- In a truck's front suspension strut, this part ends the outward stroke: it sits on the rod under the piston and meets the gland.
- Rod 299.9 mm, ground; cylinder bore 345.5 mm.
- Datum: the piston's lower face, a ring from 302 to 314 mm in diameter, on which the part bears.
- At mid stroke the gland's top face is 1,022.5 mm below the datum. The rod may move out 167.5 mm from there.
- A loose valve ring, 341 mm outside and 314.6 mm inside, must find a flat seat level with the datum.
- Load at the stop: up to 650 kN. It must not wander on the rod.
- Runs in oil under nitrogen pressure.
- Yearly need: 200.

The length follows from the stroke: 1,022.5 − 167.5 = 855 mm. A tube is sawn a few millimetres longer from S355 stock, its bore is finished to 299.82 mm, and both ends are then turned flat and square to the bore, 855 mm apart. A saw's cut alone would bear on one side and tilt the valve ring's seat. The 0.08 mm of interference on the rod holds it in place without a screw or groove, which would weaken the rod.

The outside is 341 mm, so the valve ring is supported out to its edge, and 2.25 mm remain all round to the cylinder's bore.

The 20.6 mm wall has 20,700 mm² of section and carries 650 kN at 31 MPa. The narrow ring under the piston is the tightest place: 650 kN on 5,800 mm² is 112 MPa, which S355 bears without hardening.

The part in CadQuery (millimetres):

```python
"""Rebound collar. z points up from the ground; the datum, the piston's lower face, is at z = 3512.5, and the collar reaches down from it."""

import cadquery as cq

PRESS = 0.08
FRONT_STROKE = 335
STRUT_ROD = 299.9
STRUT_Z = (2380, 3850)
GLAND, STRUT_CAP = (40, 110), (50, 30)  # flange and spigot
PISTON_SKIRT = 70
PISTON_H = 70
COLLAR_D = 341
PISTON_Z = STRUT_Z[1] - STRUT_CAP[1] - FRONT_STROKE / 2 - PISTON_H

wall = (COLLAR_D - STRUT_ROD + PRESS) / 2
a = STRUT_Z[0] + GLAND[1] + FRONT_STROKE / 2
b = PISTON_Z - PISTON_SKIRT

result = (
    cq.Workplane("XY", origin=(0, 0, a))
    .circle(COLLAR_D / 2)
    .circle(COLLAR_D / 2 - wall)
    .extrude(b - a)
)
```
